One phase of a three-phase motor winding, 1,500 a year. Heights are from the motor's rear face; teeth count from the lead direction, 30° apart.

The phase sits on teeth 1, 2, 7 and 8. Teeth 1 and 8 have one sense, 2 and 7 the other. Insulated teeth are 3.66 mm wide, from height 12.5 to 43.6, with room for wire out to 18.87 mm from the axis. Half of each slot belongs to the neighbouring coil.

Both ends finish in solder ferrules, 3.1 mm bore, from 14 to 21 mm off the axis at height 53. One ferrule is in line with the lead direction, the other 4.2 mm to the side of tooth 11. Each also takes a lead and another phase's end. Mounting screws reach down to height 52, on a 30 mm circle at 45° to the leads.

With 0.16 mWb a tooth, fourteen poles and delta connection, we want 390 rpm/V. The supply gives 25 A steady and 80 A for five seconds.

The speed asks for 0.0245 V per rad/s. With a winding factor of 0.933, 24 turns give 24 × 0.933 × 0.16 mWb × 7 = 0.025, so each tooth gets six.

I use one solid enamelled copper wire, 1.1 mm, wound directly on the teeth in a single layer at 1.25 mm pitch. At the slot's narrow end it stays 0.16 mm on its own side of the middle. The phase is unbroken, so the only joints are at the ferrules. It goes out along tooth 1, in along 2, across, in along 7 and out along 8. Linking like end to like reverses the sense within each pair.

The crossover spirals outward on the coil heads, from 14.4 to 16.3 mm radius, which leaves lanes for the other phases. The end from tooth 8 lies one layer higher, at height 49.4, under one of the screws, and climbs to its ferrule only after passing it. The wire is about 2 m long and has 36 milliohms.

The model, in CadQuery:

```python
"""Coil A."""

import math
import cadquery as cq

BODY_L = 60
EXIT_DOWN = 7
TEETH, SHEETS, SHEET_T = 12, 86, 0.35  # stacked to height, a sheet more or less
CORE_Z = 13
TOOTH_W = 3.2
PLATE_T = 0.5
LINER_T = 0.2
VARNISH = 0.03
WOUND_Z = CORE_Z - PLATE_T
WOUND_L = SHEETS * SHEET_T + 2 * PLATE_T
WOUND_TOP = WOUND_Z + WOUND_L
TOOTH_PITCH = 360 / TEETH
WIRE_D, ENAMEL = 1.1, 0.05  # one solid copper wire, and the room for its class 200 enamel
TURNS, TURN_PITCH, FIRST_TURN = 6, 1.25, 12
FIRST_TEETH = {"A": 1, "B": 5, "C": 9}  # where each phase begins, counted from the tooth on +x
WIRE_BEND, SLEEVE_D = 2, 1.8  # bends outside the coils; glass sleeving
LANES = (12.5, 14.4, 16.3)  # radii at which wires run round on the coil heads
ENDS = {  # the tooth that a phase begins (odd) or finishes on (even): side of its splice, slots that it passes over
    0: (0, ()), 1: (0, ()), 4: (1, (3, 2, 1)), 5: (1, (3, 2, 1)), 8: (-1, (8, 9, 10)), 9: (-1, (9, 10))}
CLIMB_X, CLIMB_FROM = 11.7, (12.2, 7.8)  # where the ends climb to the splices; the outer lane first steps clear of a mounting hole
WIRE_OD = WIRE_D + 2 * ENAMEL
COIL_R = TOOTH_W / 2 + VARNISH + LINER_T + WIRE_OD / 2
LAST_TURN = FIRST_TURN + (TURNS - 1) * TURN_PITCH
HEAD_Z = WOUND_TOP + math.hypot(COIL_R, TURN_PITCH / 2)
LOW_Z = HEAD_Z + (WIRE_OD + SLEEVE_D) / 2  # links and crossovers lie on the coil heads
HIGH_Z = LOW_Z + SLEEVE_D  # the ends lie on those, 9.6 or more under the mounting face where they pass its holes
LEAD_Z = BODY_L - EXIT_DOWN
SPLICE_X = 14
SPLICE_L = 7
SPLICE_PITCH = 4.2
ENDS_Z = LEAD_Z + 0.75  # the winding's ends lie on the lead's strands


def polar(radius, angle, z):
    return cq.Vector(radius * math.cos(math.radians(angle)), radius * math.sin(math.radians(angle)), z)


def tail(tooth, outer, z=WOUND_TOP):
    """Where the wire comes up out of a tooth's innermost or outermost turn."""
    x, y = (LAST_TURN, COIL_R) if outer else (FIRST_TURN, -COIL_R)
    return polar(math.hypot(x, y), math.degrees(math.atan2(y, x)) + tooth * TOOTH_PITCH, z)


def over_slot(slot, radius, z):
    """A point over the slot that follows the tooth of that number."""
    return polar(radius, (slot + 0.5) * TOOTH_PITCH, z)


def bent(*points):
    """Straight runs between the points, with a bend at each corner."""
    edges = []
    start = points[0]
    for before, corner, after in zip(points, points[1:], points[2:]):
        back = (before - corner).normalized()
        onward = (after - corner).normalized()
        setback = WIRE_BEND / math.tan(back.getAngle(onward) / 2)
        bend_start = corner + back * setback
        bend_end = corner + onward * setback
        edges.append(cq.Edge.makeLine(start, bend_start))
        edges.append(cq.Edge.makeTangentArc(bend_start, back * -1, bend_end))
        start = bend_end
    edges.append(cq.Edge.makeLine(start, points[-1]))
    return edges


def turns(tooth):
    """Six turns in one layer; each bend at the front steps one pitch outward."""
    coil = []
    for turn in range(TURNS):
        x = FIRST_TURN + turn * TURN_PITCH
        up_in, down_in = cq.Vector(x, -COIL_R, WOUND_TOP), cq.Vector(x, -COIL_R, WOUND_Z)
        up_out, down_out = cq.Vector(x, COIL_R, WOUND_TOP), cq.Vector(x, COIL_R, WOUND_Z)
        coil.append(cq.Edge.makeLine(up_in, down_in))
        coil.append(cq.Edge.makeThreePointArc(down_in, cq.Vector(x, 0, WOUND_Z - COIL_R), down_out))
        coil.append(cq.Edge.makeLine(down_out, up_out))
        if turn < TURNS - 1:
            coil.append(cq.Edge.makeTangentArc(
                up_out, cq.Vector(0, 0, 1), cq.Vector(x + TURN_PITCH, -COIL_R, WOUND_TOP)))
    return [edge.rotate(cq.Vector(0, 0, 0), cq.Vector(0, 0, 1), tooth * TOOTH_PITCH) for edge in coil]


def link(tooth, outer):
    """From a tooth to its neighbour, like tail to like, which gives the two opposite senses."""
    return bent(tail(tooth, outer), tail(tooth, outer, LOW_Z), tail(tooth + 1, outer, LOW_Z), tail(tooth + 1, outer))


def crossover(tooth):
    """On to a phase's other pair; it spirals outward, so that the three lie side by side and never cross."""
    radii = (LANES[1], LANES[1], (LANES[1] + LANES[2]) / 2, LANES[2], LANES[2])
    way = [over_slot(tooth + k, radius, LOW_Z) for k, radius in enumerate(radii)]
    far = tooth + len(radii)
    return bent(tail(tooth, False), tail(tooth, False, LOW_Z), *way, tail(far, True, LOW_Z), tail(far, True))


def phase_end(tooth):
    """From a phase's first or last turn into its splice; it lies low until it is past the mounting holes."""
    (side, slots), outer = ENDS[tooth], tooth % 2 == 0
    y = side * SPLICE_PITCH + (side or -1) * (WIRE_OD if outer else -WIRE_OD) / 2
    way = [tail(tooth, outer, HIGH_Z), *[over_slot(slot, LANES[outer], HIGH_Z) for slot in slots]]
    if outer:
        way.append(cq.Vector(CLIMB_FROM[0], side * CLIMB_FROM[1], HIGH_Z) if side else cq.Vector(CLIMB_X, y, HIGH_Z))
    return bent(tail(tooth, outer), *way, cq.Vector(CLIMB_X, y, ENDS_Z), cq.Vector(SPLICE_X + SPLICE_L, y, ENDS_Z))


def phase_wire(first):
    """One wire from splice to splice: out along its first tooth, in along the next, across, then in and out along the opposite pair."""
    far = first + TEETH // 2
    runs = [phase_end(first), turns(first), link(first, True), turns(first + 1), crossover(first + 1),
            turns(far), link(far, False), turns(far + 1), phase_end((far + 1) % TEETH)]
    return cq.Wire.assembleEdges([edge for run in runs for edge in run])


path = phase_wire(FIRST_TEETH["A"])
diameter = WIRE_D

strand = (
    cq.Workplane(cq.Plane(origin=path.positionAt(0), xDir=(0, 1, 0), normal=path.tangentAt(0)))
    .circle(diameter / 2)
    .sweep(cq.Workplane(obj=path), transition="transformed")
)

result = strand
```
